A hopper with its concrete weighs 9.6 t, and hangs from two I-beams that rest on four load cells. This piece is the lower flange of such a beam. The beam is 200 mm deep overall, with an 8 mm web in the middle.

From the beam's midpoint, the cells' centres lie 1,070 mm either way. Each cell's top is a saddle, 150 mm along the beam and 180 mm across it. It has four holes for M12 bolts, 112 mm apart along the beam and 130 mm across; the bolts come up from below. The hopper's sides load the beam 654 mm from its midpoint. Concrete splashes reach it. We make 40 a year.

Each cell bears 9.6 / 4 = 2.4 t, or 23.5 kN. From the cell to the hopper's side is 416 mm, so the beam bends with 9.8 kN m, and this flange is in tension.

I take flat bar, 200 × 12 mm. With 188 mm between the flanges' middles, the pull is 9,800 / 188 = 52 kN, and the stress 52,000 / 2,400 = 22 MPa. The width covers the 180 mm saddle with 10 mm to spare each side. The length, 2,290 mm, ends flush with the saddles' outer edges.

The bolts come from below, so I tap eight M12 holes in the flange, and nobody has to hold nuts on top of it. Its 12 mm gives one diameter of thread, and S355 suits threads as short as that. The bar is sawn, drilled and tapped, then painted with the beam, threads masked.

The part in build123d (millimetres):

```python
"""Weigh beam bottom flange."""

from build123d import *

SIDES = (-1, 1)
H_SIZE = 200
H_FLANGE = 12
BEAM_W = 150
GAUGE = 2140
CROSS_L = GAUGE + BEAM_W
CELL_TOP_BOLTS = (130, 112)


def grid(dx, dy, nx=2, ny=2):
    return [((i - (nx - 1) / 2) * dx, (j - (ny - 1) / 2) * dy) for i in range(nx) for j in range(ny)]


WEIGH_HOLES = [(s * GAUGE / 2 + dy, dx) for s in SIDES for dx, dy in grid(*CELL_TOP_BOLTS)]
length = CROSS_L
w = H_SIZE
t = H_FLANGE
points = WEIGH_HOLES
d = 12

with BuildPart() as part:
    Box(length, w, t)
    if points:
        with Locations(*points):
            Hole(d / 2)

result = part.part
```
